A gear motor charges the breaker's closing spring through a rocking lever, and this stud is the lever's pivot. It stands on a 4 mm steel frame plate with a 12 mm hole.

Measure outward from the plate's outer face. The lever is 6 thick, has a 12 mm bore, and runs between 17 and 23. It rocks 12 degrees, about 120 times a minute while charging. If the motor stalls at its peak of 10 N m, its crank pushes the lever with 2,500 N in the lever's own plane. The pawl, hung on the lever's inner side, pushes back with 1,580 N in a plane 12.5 out. The lever must stand square enough to keep its pawl, 82 long and 8 thick, on the ratchet wheel, which is as thick, and it has to come off for service. One per breaker, so 600 a year.

The stall case rules. About the plate's outer face the two forces leave 2,500 x 20 - 1,580 x 12.5 = 30 N m. The 12 mm spigot there has a section modulus of 167 mm³, so it sees about 180 MPa, half the yield of S355.

Between plate and lever the stud is 22 thick. That collar seats broadly on the plate and ends 0.2 short of the lever. The pawl pulls 7.5 mm out of the lever's plane and so tips it, but the edges of the bore stop that at 0.06 in 6, or 0.6 degrees, before the lever can brace itself between collar and clip. At the pawl's tip that is about 0.8 sideways, so most of its 8 stays on the wheel.

The lever turns on a journal of 11.94 and is held by a clip in a 9 mm groove, again with 0.2 of play, so it comes off without tools on the frame's inside. The spigot itself is permanent: it passes the plate and is spun over to a 14.5 head. One turned piece, zinc plated.

The part in CadQuery (millimetres):

```python
"""Feed stud. z = 0 is the plate's inner face; the outer face, from which the brief measures, is at z = 4."""

import cadquery as cq


def both(size, middle=0):
    return middle - size, middle + size


PLAY = 0.06
END_PLAY = 0.2
CHEEK_IN = 26
CHEEK_T = 4
HANDLE_X = 50
HANDLE_T = 6
FEED_X = both(HANDLE_T / 2, HANDLE_X)


def turned(start, *steps):
    """A round piece along z from start, in steps (diameter, up to z)."""
    points, z = [(0, start)], start
    for diameter, to in steps:
        points += [(diameter / 2, z), (diameter / 2, to)]
        z = to
    points.append((0, z))
    return cq.Workplane("XZ").polyline(points).close().revolve(360, (0, 0), (0, 1))


CLIP = {4: (9, 0.7), 6: (12, 0.7), 8: (16, 1), 9: (18.5, 1.1), 12: (23, 1.3)}  # DIN 6799 by groove: outside, thickness
GROOVE = {5: 4, 8: 6, 10: 8, 12: 9, 14: 12}


def rivet_end(d, head, high, as_set):
    """The end of a shank below z = 0: spun over to a head, or, before that, as long as the head's metal takes."""
    length = high if as_set else round(high * (head / d) ** 2, 1)
    return cq.Workplane("XY").circle((head if as_set else d) / 2).extrude(-length)


def stud(d, grip, *steps, as_set):
    """A turned stud whose spigot is spun over in a hole of size d, in a plate from z = 0 to grip."""
    return (
        turned(0, (d - PLAY, grip), *steps)
        .faces(">Z")
        .edges()
        .chamfer(0.4)
        .union(rivet_end(d - PLAY, d + 2.5, 0.8, as_set))
    )


def clip_end(d, face):
    """The steps of a pin of size d that runs to a face and takes a clip behind it."""
    groove = GROOVE[d]
    end = face + END_PLAY + CLIP[groove][1] + 0.05
    return (d - PLAY, face + END_PLAY), (groove, end), (d - PLAY, end + (2.5 if d > 12 else 1.5))


as_set = True

inner, outer = (x - CHEEK_IN for x in FEED_X)

result = stud(12, CHEEK_T, (22, inner - END_PLAY), *clip_end(12, outer), as_set=as_set)
```
